Pairs of these plates extend a frame beam and carry a small lifting linkage for suction cups. Origin: the beam's end, at its underside; lengths run outward.

- Beam: box section 40 mm wide, 60 mm high; one plate on each side of it
- 12 mm pivots: lever at (235, 69), link at (235, 30), cylinder's rear eye at (-45, 91.5)
- The cylinder is 54 mm square from 18 mm ahead of its rear eye, and rises outward at 2.5°
- The link's other pin rests at (187, 16), has a 16 mm head, and must be oiled and drawn from the side
- A cup tube below rises to 44 mm under the beam's underside
- Load on a pair: 0.92 kN down at 212, while the lever thrusts the cylinder back with 1.3 kN
- Pivots must run freely
- 480 a year

The three pivots lie on both sides of the beam's end, so one plate has to tie them together and run under the cylinder. I cut it by laser from 6 mm S235 and weld it flat against the beam's side, over 84 mm.

The cylinder sets the shape. An ear rises behind its body to hold the rear eye, then the plate dips to a neck about 29 mm high and widens again round the lever and link. Down load and cylinder thrust both bend the neck the same way, to about 150 MPa beside its hole. That 9 mm hole takes an M8 screw with a sleeve, which ties the pair together beyond the beam.

The pivot holes are 12.05 mm, reamed through both plates after welding, so that the pins stay square. A 20 mm window lets the link's pin out, head and all. All corners but the two at the rear end are rounded to 10 mm.

The part in CadQuery (millimetres):

```python
"""Separator cheek. x runs outward and y up; the beam's end, at its underside, lies at (850, 1103)."""

import math
import cadquery as cq

LEVER_AT = (1085, 1172)
LINK_AT = (1085, 1133)
EYE_AT = (1045, 1205)
LINK_REACH = (-48, -14)  # from each fixed pivot to the pin of its lever or link that the cups hang from
HUNG_AT = [(x + LINK_REACH[0], z + LINK_REACH[1]) for x, z in (LEVER_AT, LINK_AT)]
JAW_T = 6
JAW = [(766, 1103), (990, 1103), (1025, 1085), (1103, 1085), (1112, 1150), (1099, 1190), (1034, 1186), (962, 1141), (920, 1132), (870, 1134), (822, 1156), (818, 1210), (790, 1210), (766, 1163)]
JAW_BOLT, JAW_WINDOW = (904, 1117), 20
CYLINDER_PINS = 240
CYLINDER_TILT = 2.5
CYLINDER_AT = (EYE_AT[0] - CYLINDER_PINS * math.cos(math.radians(CYLINDER_TILT)), EYE_AT[1] - CYLINDER_PINS * math.sin(math.radians(CYLINDER_TILT)))
HINGE_PIN = 12
CLEAR = {3: 3.4, 4: 4.5, 5: 5.5, 6: 6.6, 8: 9, 10: 11, 12: 13.5, 16: 17.5}

PIN_HOLE = HINGE_PIN + 0.05

cheek = (
    cq.Workplane("XY")
    .polyline(JAW)
    .close()
    .extrude(JAW_T)
    .edges("|Z")
    .filter(lambda e: e.Center().x > JAW[0][0] + 1)
    .fillet(10)
    .faces(">Z")
    .workplane(origin=(0, 0, 0))
    .pushPoints([LEVER_AT, LINK_AT, CYLINDER_AT])
    .hole(PIN_HOLE)
    .pushPoints([JAW_BOLT])
    .hole(CLEAR[8])
    .pushPoints(HUNG_AT[1:])
    .hole(JAW_WINDOW)  # the link's pin is oiled and drawn through this
)

result = cheek
```
